Liquid resin creeps up a spinning shaft toward its bearings, and this piece must throw it off first. Measure down from the underside of the shaft's shoulder, which is 19 mm in diameter. Below the shoulder the shaft is 15.99 mm thick. The fixed bearing housing ends 1 mm above that level, with an opening of 25 mm and an outside of 28. A block 32 x 28 mm is pushed up the shaft from below, stops against this piece 9 mm down, and is often taken off; the piece itself must stay on. The shaft turns at 6,000 rpm. We need 20 a year.

Resin on a spinning surface runs outward and leaves at the largest diameter, so that is where I put the rim: 27 mm, 1 mm beyond the housing's opening all round. At 6,000 rpm it sees 0.0135 x 628² = 5,300 m/s². The neck below is 21 mm and flares to the rim by a cone, which leads the film outward and not up to the bearings.

It is turned from 6061 aluminium, which is light and keeps its balance because every surface is round about one axis. The length of 9 mm fills the space between shoulder and block, so its end faces also set the block's height. The 16.03 mm bore leaves 0.04 on the shaft for retaining compound, which holds the piece when the block comes off.

CAD program (build123d, mm):

```python
"""Slinger, the rim up: z = 0 is its lower face, on the block, and the underside of the shaft's shoulder is at z = 9."""

from build123d import *

FORK_PILOT = 16
SLINGER_D, SLINGER_NECK, SLINGER_H, SLINGER_BORE = 27, 21, 9, FORK_PILOT + 0.03


def outline(plane, corners):
    """A sketch through corners (u, v) or (u, v, radius)."""
    with BuildSketch(plane) as sketch:
        Polygon(*[c[:2] for c in corners], align=None)
        for u, v, radius in (c for c in corners if len(c) == 3):
            fillet(sketch.vertices().sort_by_distance((u, v, 0))[0], radius)
    return sketch.sketch


def spun(profile):
    """Revolves corners (diameter, z) or (diameter, z, radius) about Z."""
    revolve(outline(Plane.XZ, [(d / 2, *rest) for d, *rest in profile]), Axis.Z)


SLINGER_OUTSIDE = [(SLINGER_NECK - 0.6, 0), (SLINGER_NECK, 0.3), (SLINGER_NECK, 4.5), (SLINGER_D, SLINGER_H - 1), (SLINGER_D, SLINGER_H)]

with BuildPart() as slinger:
    spun([(SLINGER_BORE, 0), *SLINGER_OUTSIDE, (SLINGER_BORE, SLINGER_H)])

result = slinger.part
```
